We need the sleeve for the palm side of a locking plier's handle. Datum: the jaw pivot, x rearward, y toward the palm.

The handle is a steel channel, open below. It is 8.3 mm wide at x = 21, 11.8 at x = 40, and 14 from x = 75 to its end at x = 132.5; its round back lies at y = 20 to 21. Its rims rise from y = -7 at x = 21 to -2.3 at x = 40, 2.3 at x = 80 and 5.2 at x = 119; behind x = 125 they lie at y = 10.5. An 11 mm bush, with its axis at y = 13, sticks out behind, to x = 134.5. The sleeve can only go on from the rear.

A link 5 mm thick swings out through the underside between x = 57 and 117, and a 6 mm coil spring crosses it near x = 35. The link is put in from below once the sleeve is on, head first, with a pin 8 mm long across its head. A soft pad, 1.7 mm thick, will cover the back. The adjusting knob comes no nearer than x = 146.

The hand squeezes with 400 N, wet or oily, and must not shift the sleeve. The tool should be easy to spot on deck. 50,000 a year.

Going on from the rear settles the inside. The front of the sleeve has to pass over the 14 mm tail, so there it stands off the narrower handle, 1 mm on each side at x = 40. Further back it is up to 0.3 mm tight on each side, and glue holds it.

It is injection moulded in orange TPU of 90 Shore A: firm under the palm, yet able to stretch over the steel. The outside is up to 19.6 mm wide, with walls of about 2.8 mm at the sides, and drafted 2 degrees from a seam in the middle plane.

The underside has a 7 mm slot for the link and a notch for the spring. Between them it stays closed, which ties the two sides together. A ramp leads into the slot. The link's pin is 1 mm longer than the slot is wide, and pushes its soft edges 0.5 mm aside on each side as it goes in. At the rear the slot's mouth ends at x = 111 and slopes on inside, to clear the open link.

The back is recessed 1.7 mm, so the pad lies flush. A sunk panel on each side takes a label.

CAD program (CadQuery, mm):

```python
"""Fixed grip."""

from math import radians, sin, tan
import cadquery as cq

SHEET = 1.5  # thickness of the handle's steel
SCREW_Y = 13
TUBE = 7  # half the width of the fixed handle at the screw
BACK_Y = SCREW_Y + TUBE
BUSH_D = 2 * (TUBE - SHEET)
BUSH_X = 123.5
GRIP_DRAFT = 2
FIXED_GRIP = [(12, -8.5, 25.2, 9.7, 2, 9.7), (30, -7.3, 25.3, 9.8, 2, 9.8), (50, -5.6, 24, 9.8, 2, 9.8), (70, -3.6, 23.3, 9.7, 3, 9.7), (88, -1.5, 23.4, 9.6, 4.5, 9.6),
              (105, -0.3, 24.1, 9.6, 5.5, 9.6), (120, 0.5, 24.7, 9.6, 6, 9.6)]
GRIP_NECK = [(122.5, 0.9, 24.5, 9.6, 6.3, 9.6), (125.5, 2.8, 23, 9.4, 8, 9.3), (128.5, 3.7, 22.3, 9.3, 9.2, 9.2)]
NECK_END, LIP_R = 135.5, 1.2
LIP_X, LIP_Y = 36, -3.5  # the mouth's rounded lip ends here
GRIP_MOUTH = [(15, 30, 0), (14.5, 20, 5), (24, 4, 30), (LIP_X, LIP_Y, 0), (LIP_X, -12, 0), (140, -12, 0), (140, 30, 0)]
SQUEEZE = 0.3  # the sleeve is at most this much tight on each side
GRIP_ROOM = [(10, -9, 21.7, 7.4, 0.6, 7), (21, -7, 21.2, 7.2, 0.6, 7), (40, -2.3, 19.9, 6.9, 0.6, 6.8), (80, 2.3, 19.8, 6.8, 0.6, 6.8),
             (119, 5.2, 19.7, 6.7, 1, 6.7), (126, 7.6, 19.7, 6.7, 4.5, 6.7), (132.5, 7.7, BACK_Y - SQUEEZE, TUBE - SQUEEZE, 4.5, TUBE - SQUEEZE)]
SLOT_WIDTH, RAMP_WIDTH = 7, 6
SPRING_NOTCH = [(30, -12, 0), (41, -12, 0), (41, 6, 0), (30, 6, 0)]
SLOT_END = 111  # at the mouth; inside, the end slopes on, clear of the open link with the screw fully out
LINK_SLOT = [(57, -12, 0), (SLOT_END, -12, 0), (SLOT_END, 0.7, 0), (122, 9, 0), (57, 9, 0)]
RAMP = [(45, -12, 0), (58, -12, 0), (58, -1.2, 0), (45, -5, 0)]
LABEL_AT, LABEL_SIZE, LABEL_TURN, LABEL_DEPTH = (56, 4.5), (29, 7.5), 3, 0.5  # a sunk panel on each side
PAD_SIDE = [(20, 28, 0), (31.5, 11.5, 1), (75, 14.5, 200), (118, 16.5, 4), (119.5, 28, 0)]
PAD_THICK = 1.7
MID = max(row[3] for row in FIXED_GRIP)  # half the sleeve's greatest width


def outline(workplane, corners):
    """Closed outline through corners (x, y, radius); the first corner is sharp."""
    points = [cq.Vector(x, y, 0) for x, y, _ in corners]
    line = workplane.moveTo(points[0].x, points[0].y)
    for i in range(1, len(corners)):
        corner, radius = points[i], corners[i][2]
        if radius == 0:
            line = line.lineTo(corner.x, corner.y)
            continue
        back = (points[i - 1] - corner).normalized()
        ahead = (points[(i + 1) % len(points)] - corner).normalized()
        half_angle = back.getAngle(ahead) / 2
        start = corner + back * (radius / tan(half_angle))
        end = corner + ahead * (radius / tan(half_angle))
        middle = corner + (back + ahead).normalized() * (radius / sin(half_angle) - radius)
        line = line.lineTo(start.x, start.y).threePointArc((middle.x, middle.y), (end.x, end.y))
    return line.close()


def through(corners, width=4 * MID):
    """An outline, carried across the middle plane; through the whole tool, if no width is given."""
    return outline(cq.Workplane("XY"), corners).extrude(width / 2, both=True)


def grip_section(x, y0, y1, half, r0, r1, inset=0):
    """Rounded section across x, with draft from the seam in the middle plane."""
    y0, y1, half, r0, r1 = y0 + inset, y1 - inset, half - inset, max(r0 - inset, 0.5), max(r1 - inset, 0.5)
    lean = half * tan(radians(GRIP_DRAFT))
    corners = [(y0, 0, 0), (y0 + lean, -half, r0), (y1 - lean, -half, r1), (y1, 0, 0), (y1 - lean, half, r1), (y0 + lean, half, r0)]
    return outline(cq.Workplane("YZ", origin=(x, 0, 0)), corners)


def grip_body(rows, inset=0, ruled=False):
    sections = [grip_section(*row, inset).val() for row in rows]
    return cq.Workplane(obj=cq.Solid.makeLoft(sections, ruled))


def fixed_grip_shell(inset=0):
    return grip_body(FIXED_GRIP, inset)


def pad_bed():
    """All that the pad takes out of the fixed grip."""
    return through(PAD_SIDE).cut(fixed_grip_shell(PAD_THICK))


def fixed_grip_solid():
    """The outside of sleeve and pad together."""
    grip = (
        fixed_grip_shell()
        .union(grip_body([FIXED_GRIP[-1], *GRIP_NECK]))
        .union(grip_section(*GRIP_NECK[-1]).extrude(NECK_END - GRIP_NECK[-1][0]))
        .faces(">X").edges().fillet(LIP_R)
        .intersect(through(GRIP_MOUTH))
    )
    grip = (
        grip.edges("not |Z")
        .filter(lambda e: e.Center().x < LIP_X and e.Center().y > LIP_Y)
        .fillet(LIP_R)
    )
    for z in (MID - LABEL_DEPTH, LABEL_DEPTH - MID - 1):
        label = cq.Workplane("XY", origin=(*LABEL_AT, z)).slot2D(*LABEL_SIZE, LABEL_TURN).extrude(1)
        grip = grip.cut(label)
    return grip


def fixed_grip_room():
    bore = (
        cq.Workplane("YZ", origin=(BUSH_X, SCREW_Y, 0))
        .circle(BUSH_D / 2 - SQUEEZE)
        .extrude(NECK_END + 2 - BUSH_X)
    )
    return grip_body(GRIP_ROOM, ruled=True).union(bore)


def link_slot():
    return through(SPRING_NOTCH, SLOT_WIDTH).union(through(LINK_SLOT, SLOT_WIDTH)).union(through(RAMP, RAMP_WIDTH))


result = fixed_grip_solid().cut(fixed_grip_room()).cut(link_slot()).cut(pad_bed())
```
